- What it does: closes the lower end of a vacuum's filter cartridge and clamps it, by hand and without tools.
- Datum: the cartridge's lower face, on its axis; upward is positive.
- Cartridge: a soft foam end ring, 165 mm outside and 137 mm bore, 8 mm thick.
- Cage inside the cartridge: its floor lies between +8 and +10.5 mm and has a 14.6 mm hole with a slot 8.4 mm wide and 31 mm long. Two stops on the floor, 4.5 mm high, allow a quarter turn, clockwise to lock as seen from below.
- Free room below: 50 mm.
- With clogged paper, 16 kPa pushes it upward with about 270 N.
- Wet or dusty, and handled with gloves.
- Yearly need: 150,000.

A quarter-turn bayonet suits the keyhole. The stem is 13.6 mm across and carries two lugs whose undersides sit at +10.5 mm, on the cage's floor. Ramps 2.5 mm high draw the lugs up on to the floor as the part turns, and the stops end the turn.

The dish is 166 mm across, so it covers the whole end ring. A bead 2.8 mm high, at 73.5 mm radius, sinks into the foam and seals it. Most of the clamping travel goes into that foam, which keeps the force gentle.

Eight ribs under the 2.5 mm dish carry the upward push out to the rim, which rests on the cartridge. Two finger wings reach 22 mm down and 38 mm out to each side, which gives a gloved hand enough leverage.

PP is light and unharmed by water. The part is injection-moulded, and two small slides form the ramps under the lugs.

The model, in CadQuery:

```python
"""Retainer. Its zero is the cartridge's lower face; only CAGE_FLOOR, FILTER_TOP and RETAINER_Z count from the rim of the vacuum's tank."""

import math
import cadquery as cq

WALL = 2.5
CAGE_FLOOR = -245
FILTER_L = 185
FILTER_TOP = -68 - WALL
BEAD_R, BEAD = 73.5, 2.8


def inset(points, by):
    """The clockwise outline moved in; an edge on the axis stays, and the closing edge too."""
    edges = list(zip(points, points[1:] + points[:1]))
    normals = []
    for (u0, v0), (u1, v1) in edges:
        length = math.hypot(u1 - u0, v1 - v0)
        normals.append(((v1 - v0) / length, (u0 - u1) / length))
    moves = [0 if a[0] == b[0] == 0 else by for a, b in edges]
    moves[-1] = 0
    out = []
    for k, (u, v) in enumerate(points):
        m, n, s, t = normals[k - 1], normals[k], moves[k - 1], moves[k]
        turn = m[0] * n[1] - m[1] * n[0]
        out.append((u + (s * n[1] - t * m[1]) / turn, v + (t * m[0] - s * n[0]) / turn))
    return out


def turned(points):
    """Feature: an outline (radius, z), revolved; its seam lies at +Y."""
    return cq.Workplane("YZ").polyline(points).close().revolve(360, (0, 0, 0), (0, 1, 0))


RETAINER_Z = FILTER_TOP - FILTER_L
CLAMP_Z = CAGE_FLOOR - RETAINER_Z  # under its lugs
RETAINER = [(0, -4.5), (0, CLAMP_Z + 4), (6.8, CLAMP_Z + 4), (7, 4.5), (62, 2.5), (66, 0), (82.8, 0), (83, -4.5)]
CLAMP_RAMP = [(-1, CLAMP_Z), (4, CLAMP_Z), (4, CLAMP_Z + 2.5)]

lug = (
    cq.Workplane("XY", origin=(0, 0, CLAMP_Z))
    .center(10, 0)
    .rect(10, 8)
    .extrude(4, taper=1)
    .cut(cq.Workplane("YZ").polyline(CLAMP_RAMP).close().extrude(20))
)

ribs = (
    cq.Workplane("XY", origin=(0, 0, 4))
    .polarArray((5.5 + 85) / 2, 0, 360, 8)
    .rect(85 - 5.5, 1.8)
    .extrude(-16, taper=0.6)
    .intersect(turned([(0, 3.5), (62, 1.5), (66, -1), (81.5, -1), (81.5, -4), (0, -11)]))
)

# finger wings
wings = (
    cq.Workplane("XY", origin=(0, 0, 2))
    .polarArray((5.2 + 38) / 2, 0, 360, 2)
    .rect(38 - 5.2, 3)
    .extrude(-24, taper=0.6)
)

# a ridge that sinks into one of the cartridge's end rings
bead = turned([(BEAD_R - 1.3, -1), (BEAD_R + 1.3, -1), (BEAD_R + 0.6, BEAD), (BEAD_R - 0.6, BEAD)])

retainer = (
    turned(RETAINER)
    .cut(turned(inset(RETAINER, WALL)))
    .union(turned([(4.6, 3), (6.9, 3), (6.7, -11), (4.8, -11)]))
    .union(ribs)
    .union(bead)
    .union(lug)
    .union(lug.rotate((0, 0, 0), (0, 0, 1), 180))
    .union(wings)
)

result = retainer
```
